This end piece closes the front of a robot joint motor, bolts it to an oil-filled gearbox and holds the front bearing, which loads it with up to 2,430 N radially at up to 90 °C; 5,000 are needed a year. From the mounting face, the gearbox offers a 65 H7 bore 8 mm deep, four M6 threads on a 135 mm circle on the diagonals and a 2 mm O-ring of 72 mm mean diameter, the 52 × 7 mm shaft seal starts 6 mm ahead, and the bearing's steel sleeve, 58.09 mm outside and 19.5 long, starts 4 mm behind. The housing, 120 mm across flats, starts 14 mm behind with a 104 H7 bore, M5 threads at (−31.5, 54), (−54, −31.5), (31.5, −54) and (54, 31.5), seen from the rear, and a 3 mm dowel at (0, −56.3) standing out 5 mm, while the windings' insulation starts at 20.5 mm.

Everything round must share one axis, while the rest is ribs and pockets, so I die-cast A380 and turn only the seats. At 5,000 a year the die pays for itself.

The pilot is 65 mm and 7 long, inside the gearbox's 8. The rear spigot is 104 mm and 6 long, with a groove for a 1.5 mm O-ring. The sleeve is pressed into a 58 mm seat 14.5 mm long, where the peak load gives only 2,430 / (58 × 14.5) = 2.9 MPa. Eight ribs tie this hub to the rim across a 4.5 mm web.

The corners are ears 8 mm thick, spot-faced to 7.5 for the M6 heads. The M5 screws come from the front, in notches 7 mm deep, so that their 5 mm heads stay below the mounting face. A face groove 1.5 mm deep takes the gearbox's O-ring. The dowel's hole is 0.1 mm loose, because it only clocks the joint and the spigot centres it. Pockets from the rear keep the rim's walls even for casting.

The part in build123d (millimetres):

```python
"""Front flange."""

import functools
import math
from build123d import *

FRAME = 120
RIB_R, RIB_XY, TUBE_R, COVE_R = 8, (29, 52), 59.5, 10
HOUSING_AT = 14
TIE_XY = (31.5, 54)
NOTCH_W = 10
DOWEL_D = 3
DOWEL_DEPTH = 5.5
DOWEL_PLAY = 0.1
DOWEL_XY = (0, -56.3)
STOCK = 0.7
DRAFT = 1
CORE_DRAFT = 2.5
CAST_R = 1.5
RIB_CORE_D = 8
RIM_CORE_R = 56.2
RIM_CORE_W = 3.4
FLANGE_CORE_SPANS, SHIELD_CORE_SPANS = ((-21, -5), (5, 24), (36, 54)), ((-21, -5), (5, 21), (36, 54))  # degrees from the middle of a side
LEAD_IN, SPIGOT_PLAY, PILOT_PLAY = 0.5, 0.02, 0.03  # the rear spigot is j6 in the housing's H7 bore, drawn home by its screws, and centres within 0.022; the pilot is h7 in the gearbox's H7 bore
CORD_GROOVE_W = 2
CORD_GROOVE_DEPTH = 1.2
CORD_LAND = 1.5
CLEAR = {3: 3.4, 4: 4.5, 5: 5.5, 6: 6.6}
DRILL_POINT = 140
EAR_T, EAR_D, EAR_CORNER_R, EAR_BLEND_R = 8, 151, 8, 3
MOUNT_PCD, SPOT_D, SPOT_AT = 135, 13, 7.5
PILOT_D, PILOT_L, PILOT_CHAMFER = 65, 7, 1
FACE_GROOVE_D, FACE_GROOVE_W, FACE_GROOVE_DEPTH = 72, 2.6, 1.5  # takes the gearbox's 2 mm O-ring
FLANGE_NOTCH_DEPTH = 7
FRONT_SPIGOT_D, FRONT_SPIGOT_L = 104, 6
FLANGE_WEB, FLANGE_ROOM_D, FLANGE_HUB_D, FLANGE_HUB_AT, FLANGE_BORE = 4.5, 98, 66, 18.5, 44
FLANGE_RIBS, FLANGE_RIB_W, FLANGE_RIB_AT = 8, 4, 12
SEAL_D = 52
SEAL_W = 7
SEAL_AT = -6
FRONT_BEARING_AT = 4
FRONT_LINER_D = 58
LOW = (Align.CENTER, Align.CENTER, Align.MIN)
CUT = Mode.SUBTRACT
FAR = 90  # a radius outside every piece


def rise(run, angle):
    return run * math.tan(math.radians(angle))


def polar(radius, angle):
    return radius * math.cos(math.radians(angle)), radius * math.sin(math.radians(angle))


def circle_of(diameter, count, start=0):
    return [polar(diameter / 2, start + 360 * k / count) for k in range(count)]


FRONT_TIES = [(-TIE_XY[0], TIE_XY[1]), (-TIE_XY[1], -TIE_XY[0]), (TIE_XY[0], -TIE_XY[1]), (TIE_XY[1], TIE_XY[0])]
FRONT_NOTCHES = list(zip(FRONT_TIES, (90, 180, 270, 0)))
FREE_RIBS = [(RIB_XY[0], RIB_XY[1]), (-RIB_XY[1], RIB_XY[0]), (-RIB_XY[0], -RIB_XY[1]), (RIB_XY[1], -RIB_XY[0])]
FLANGE_CORES, SHIELD_CORES = ([(side + a, side + b) for side in (0, 90, 180, 270) for a, b in spans] for spans in (FLANGE_CORE_SPANS, SHIELD_CORE_SPANS))
MOUNT_HOLES = circle_of(MOUNT_PCD, 4, 45)


def outline(corners, plane=Plane.XZ):
    """A polygon, by default as half a section for revolving; a third number rounds its corner."""
    with BuildSketch() as sketch:
        with BuildLine():
            Polyline(*[c[:2] for c in corners], close=True)
        make_face()
        for corner in corners:
            if len(corner) > 2:
                fillet(sketch.vertices().sort_by_distance((*corner[:2], 0))[0], corner[2])
    face = sketch.face()
    return plane * (face if face.normal_at().Z > 0 else -face)


def frame_outline(z=0, inset=0):
    """The motor's section: a tube, four flat sides and eight screw ribs."""
    across, wide, rib = FRAME - 2 * inset, 2 * (RIB_XY[0] + RIB_R - inset), RIB_R - inset
    with BuildSketch(Plane.XY.offset(z)) as sketch:
        Circle(TUBE_R - inset)
        RectangleRounded(across, wide, rib)
        RectangleRounded(wide, across, rib)
        fillet([v for v in sketch.vertices() if abs(math.hypot(v.X, v.Y) - TUBE_R + inset) < 0.01], COVE_R + inset)
    return sketch.sketch


def drafted_frame(z0, z1, draft, inset=0):
    """The two sections of a casting that narrows from z0 to z1."""
    return [frame_outline(z0, inset), frame_outline(z1, inset + rise(abs(z1 - z0), draft))]


def discs(places, diameter, z):
    with BuildSketch(Plane.XY.offset(z)) as sketch:
        with Locations(*places):
            Circle(diameter / 2)
    return sketch.sketch


def notches(places, width, z, length=10):
    """Round-ended slots from each place out through the rim, in the direction given with it."""
    with BuildSketch(Plane.XY.offset(z)) as sketch:
        with Locations(*[Pos(*xy) * Rot(0, 0, angle) * Pos(length / 2, 0) for xy, angle in places]):
            SlotCenterToCenter(length, width)
    return sketch.sketch


def curved_slots(spans, radius, width, z):
    """Round-ended slots about the axis, each from one angle to another."""
    with BuildSketch(Plane.XY.offset(z)) as sketch:
        for start, end in spans:
            with BuildLine(mode=Mode.PRIVATE) as middle:
                CenterArc((0, 0), radius, start, end - start)
            SlotArc(middle.edge(), width)
    return sketch.sketch


def cored(sketch, depth, draft):
    """What pins or blades of the die leave: drafted, with rounded ends."""
    with BuildPart() as cores:
        extrude(sketch, depth, taper=draft)
        fillet(cores.edges().group_by(Axis.Z)[-1 if depth > 0 else 0], CAST_R / 2)
    return cores.part


def standing(half_width, height):
    """Half the section of a cast rib or boss, with its draft and the blend at its foot."""
    foot = half_width + 2 * CAST_R
    return outline([(0, -1), (foot, -1), (foot, 0), (half_width, 0, CAST_R), (half_width - rise(height, CORE_DRAFT), height), (0, height)])


def blind_hole(diameter, depth, pilot, pilot_depth, mouth=0.3):
    """A tapped or reamed hole down from z = 0, with its chamfer, and the drilled pilot and its point below."""
    r, p = diameter / 2, pilot / 2
    with BuildPart() as hole:
        top = [(r + mouth, 0), (r, -mouth)] if mouth else [(r, 0)]
        step = [(r, -depth), (p, -depth)] if p < r else []
        revolve(outline([(0, 0), *top, *step, (p, -pilot_depth), (0, -pilot_depth - rise(p, 90 - DRILL_POINT / 2))]), Axis.Z)
    return hole.part


def loose_dowel_hole():
    return blind_hole(DOWEL_D + DOWEL_PLAY, DOWEL_DEPTH, DOWEL_D + DOWEL_PLAY, DOWEL_DEPTH)


def from_front(places, z):
    return Locations(*[Pos(*xy, z) * Rot(180, 0, 0) for xy in places])


def from_rear(places, z):
    return Locations(*[Pos(*xy, z) for xy in places])


def spigot(bore, foot, length, inner):
    """A spigot for that bore, from its end face (length is signed) over the lead-in to its foot and shoulder."""
    r, way = (bore - SPIGOT_PLAY) / 2, math.copysign(1, length)
    return [(inner, foot + length), (r - LEAD_IN, foot + length), (r, foot + length - way), (r, foot), (FAR, foot)]


def cord_groove(bore, foot, way):
    """The O-ring groove of a spigot: its floor radius and its two flanks."""
    return bore / 2 - CORD_GROOVE_DEPTH, *sorted(foot + way * z for z in (CORD_LAND, CORD_LAND + CORD_GROOVE_W))


def groove_section(groove, open_to):
    floor, z0, z1 = groove
    return outline([(floor, z0), (open_to, z0), (open_to, z1), (floor, z1)])


def beyond(contour, z):
    """What a lathe takes off: all between a contour and the plane at z."""
    return outline([*contour, (contour[-1][0], z), (contour[0][0], z)])


PILOT_R, SEAL_R, SEAT_R = (PILOT_D - PILOT_PLAY / 2) / 2, SEAL_D / 2, FRONT_LINER_D / 2
FLANGE_FRONT = [(FLANGE_BORE / 2, -PILOT_L), (PILOT_R - PILOT_CHAMFER, -PILOT_L), (PILOT_R, PILOT_CHAMFER - PILOT_L), (PILOT_R, 0), (FAR, 0)]
FLANGE_SEAL_SEAT = [(SEAL_R + LEAD_IN, -PILOT_L), (SEAL_R, SEAL_AT), (SEAL_R, SEAL_AT + SEAL_W), (FLANGE_BORE / 2, SEAL_AT + SEAL_W), (FLANGE_BORE / 2, FRONT_BEARING_AT)]
FLANGE_REAR = spigot(FRONT_SPIGOT_D, HOUSING_AT, FRONT_SPIGOT_L, FLANGE_ROOM_D / 2 - 2)
FLANGE_LINER_SEAT = [(FLANGE_HUB_D / 2 + 1, FLANGE_HUB_AT), (SEAT_R + LEAD_IN, FLANGE_HUB_AT), (SEAT_R, FLANGE_HUB_AT - LEAD_IN),
                       (SEAT_R, FRONT_BEARING_AT), (FLANGE_BORE / 2 - 1, FRONT_BEARING_AT)]
FLANGE_CORD = cord_groove(FRONT_SPIGOT_D, HOUSING_AT, 1)


def flange_notch_cores():
    return cored(notches(FRONT_NOTCHES, NOTCH_W - STOCK, -STOCK), FLANGE_NOTCH_DEPTH + STOCK / 2, CORE_DRAFT)


@functools.cache
def flange_casting():
    front, rear, spigot_end, hub_end = -PILOT_L - STOCK, HOUSING_AT + STOCK, HOUSING_AT + FRONT_SPIGOT_L + STOCK, FLANGE_HUB_AT + STOCK
    room, hub, land = FLANGE_ROOM_D / 2, FLANGE_HUB_D / 2, FRONT_BEARING_AT + STOCK
    with BuildPart() as casting:
        # ears blended into the frame's section, trimmed to the square
        with Locations((0, 0, -STOCK)):
            Cylinder(FAR, EAR_T + STOCK, align=LOW)
        loft(drafted_frame(EAR_T, rear, DRAFT, -0.1), ruled=True)
        fillet(casting.faces().filter_by(Plane.XY).sort_by(Axis.Z)[1].inner_wires()[0].edges(), EAR_BLEND_R)
        with BuildSketch(Plane.XY.offset(-STOCK)) as square:
            Rectangle(FRAME, FRAME)
            Circle(EAR_D / 2, mode=Mode.INTERSECT)
            fillet(square.vertices(), EAR_CORNER_R)
        extrude(amount=rear + 1, taper=DRAFT, mode=Mode.INTERSECT)
        # pilot, spigot and bearing hub
        revolve(outline([(0, front), (PILOT_R + STOCK / 2, front), (PILOT_R + STOCK, -STOCK, STOCK), (PILOT_R + 4, -STOCK), (PILOT_R + 4, 0), (0, 0)]), Axis.Z)
        revolve(outline([(0, EAR_T), (FRONT_SPIGOT_D / 2 + 2, EAR_T), (FRONT_SPIGOT_D / 2 + 2, rear), (FRONT_SPIGOT_D / 2 + STOCK, rear, STOCK),
                         (FRONT_SPIGOT_D / 2 + STOCK / 2, spigot_end), (hub + 2, spigot_end), (hub + 2, hub_end), (0, hub_end)]), Axis.Z)
        # room for the end turns, with ribs
        deep = spigot_end - FLANGE_WEB
        revolve(outline([(hub, FLANGE_WEB, CAST_R), (room, FLANGE_WEB, CAST_R), (room + rise(deep, CORE_DRAFT), spigot_end), (hub - rise(deep, CORE_DRAFT), spigot_end)]), Axis.Z, mode=CUT)
        half_rib = extrude(standing(FLANGE_RIB_W / 2, FLANGE_RIB_AT - FLANGE_WEB), (room - hub) / 2 + 2, both=True, mode=Mode.PRIVATE)
        with Locations((0, 0, FLANGE_WEB)):
            with PolarLocations((hub + room) / 2, FLANGE_RIBS):
                add([half_rib.rotate(Axis.Z, 90), half_rib.rotate(Axis.Z, -90)])
        # cored bore and screw notches
        revolve(outline([(0, front), (SEAL_R - STOCK / 2, front), (SEAL_R - STOCK, SEAL_AT + SEAL_W - STOCK, STOCK), (FLANGE_BORE / 2 - STOCK / 2, SEAL_AT + SEAL_W - STOCK),
                         (FLANGE_BORE / 2 - STOCK, land), (SEAT_R - 1.5 * STOCK, land, CAST_R), (SEAT_R - STOCK / 2, hub_end), (0, hub_end)]), Axis.Z, mode=CUT)
        add(flange_notch_cores(), mode=CUT)
        add(cored(discs(FREE_RIBS, RIB_CORE_D, rear), FLANGE_WEB - rear, CORE_DRAFT), mode=CUT)
        extrude(discs(FRONT_TIES, CLEAR[5] - 0.4, rear), FLANGE_NOTCH_DEPTH - STOCK / 2 - rear, taper=CORE_DRAFT, mode=CUT)
        add(cored(curved_slots(FLANGE_CORES, RIM_CORE_R, RIM_CORE_W, rear), FLANGE_WEB - rear, CORE_DRAFT), mode=CUT)
    return casting.part


with BuildPart() as flange:
    add(flange_casting())
    revolve(beyond(FLANGE_FRONT, -20), Axis.Z, mode=CUT)
    revolve(outline([(0, -PILOT_L), *FLANGE_SEAL_SEAT, (0, FRONT_BEARING_AT)]), Axis.Z, mode=CUT)
    revolve(beyond(FLANGE_REAR, 30), Axis.Z, mode=CUT)
    revolve(beyond(FLANGE_LINER_SEAT, 30), Axis.Z, mode=CUT)
    revolve(groove_section(FLANGE_CORD, FRONT_SPIGOT_D / 2), Axis.Z, mode=CUT)
    with BuildSketch():
        Circle((FACE_GROOVE_D + FACE_GROOVE_W) / 2)
        Circle((FACE_GROOVE_D - FACE_GROOVE_W) / 2, mode=CUT)
    extrude(amount=FACE_GROOVE_DEPTH, mode=CUT)
    extrude(notches(FRONT_NOTCHES, NOTCH_W, 0), FLANGE_NOTCH_DEPTH, mode=CUT)
    extrude(discs(FRONT_TIES, CLEAR[5], 0), HOUSING_AT, mode=CUT)
    with from_front(MOUNT_HOLES, 0):
        CounterSinkHole(CLEAR[6] / 2, CLEAR[6] / 2 + LEAD_IN, HOUSING_AT, 90)
    extrude(discs(MOUNT_HOLES, SPOT_D, SPOT_AT), HOUSING_AT, mode=CUT)
    with from_rear([DOWEL_XY], HOUSING_AT):
        add(loose_dowel_hole(), mode=CUT)

result = flange.part
```
